The lid of a dry bath presses a warm face onto the caps of the sample tubes, so that no water condenses there. This part is that face.

Its underside is the datum and the middle of the tube field the centre. The caps lie within 104 × 136 mm. An aluminium heat spreader, 110 × 158 × 1.5 mm with rounded corners, lies on the part with an M3 nut at its centre, which begins 0.6 mm up in a 4.2 mm hole; the part must not turn on it. A carrier, 117.4 × 140 mm, lies 11.5 mm up, and four springs between it and the spreader go solid after 4.9 mm of further travel, which must never happen. The pocket round the part is 118.5 × 171 mm. The face sees up to 34 N, 110 °C, steam and wiping with ethanol. It must be free of anything that catches a cap. 2,000 a year.

Steam, ethanol and plastic caps call for a hard, clean face, so I use 304 stainless, 1.5 mm thick, laser-cut, bent and brushed. The spreader behind it evens out the heat, which stainless does poorly.

The plate is 116 × 168 mm and covers the tube field with room to spare, yet clears the pocket by about 1 mm or more all round.

Both long edges are bent up to 8 mm. These lips do two jobs. They embrace the spreader, so the plate can't turn on its single screw. They also meet the carrier after 3.5 mm of travel, before the springs go solid at 4.9. The bend's inner radius is one thickness, which leaves a flat of exactly 110 mm for the spreader.

One M3 countersunk screw holds the plate at its centre, in a 4.5 mm hole sunk to 6.72 mm. Its head lies flush, so no cap catches on it. The head is up to 1.86 mm high, so its cone reaches 0.36 mm past the plate, into the spreader's hole and short of the nut.

CAD program (OpenSCAD, mm):

```openscad
// Pressure plate.

$fn = 96;

PLATE = [116, 168, 1.5];
PLATE_LIP = 8;
PLATE_HOLE = 4.5;
SINK_D = 6.72;  // ISO 10642 M3: the head lies flush, clear of the caps, and laps the hole by 0.5 at least
eps = 0.01;

w = PLATE[0];
l = PLATE[1];
t = PLATE[2];

// Section of a flange bent up at a radius of one thickness; the bend starts at the origin, on the underside.
module upstand(height, t) {
    intersection() {
        translate([0, 2 * t])
            difference() {
                circle(2 * t);
                circle(t);
            }
        square(2 * t);
    }
    translate([t, 2 * t])
        square([t, height - 2 * t]);
}

module section() {
    translate([-(w / 2 - 2 * t), 0])
        square([w - 4 * t, t]);
    // the lips embrace the spreader, so that the plate can't turn on its screw
    for (side = [0, 1])
        mirror([side, 0])
            translate([w / 2 - 2 * t, 0])
                upstand(PLATE_LIP, t);
}

// Screw hole with a 90 degree countersink, open to the underside.
module countersink_hole() {
    sink = (SINK_D - PLATE_HOLE) / 2;
    translate([0, 0, -eps]) {
        cylinder(h = t + 2 * eps, d = PLATE_HOLE);
        cylinder(h = sink + eps, r1 = SINK_D / 2 + eps, r2 = PLATE_HOLE / 2);
    }
}

difference() {
    rotate([90, 0, 0])
        linear_extrude(height = l, center = true)
            section();
    countersink_hole();
}
```
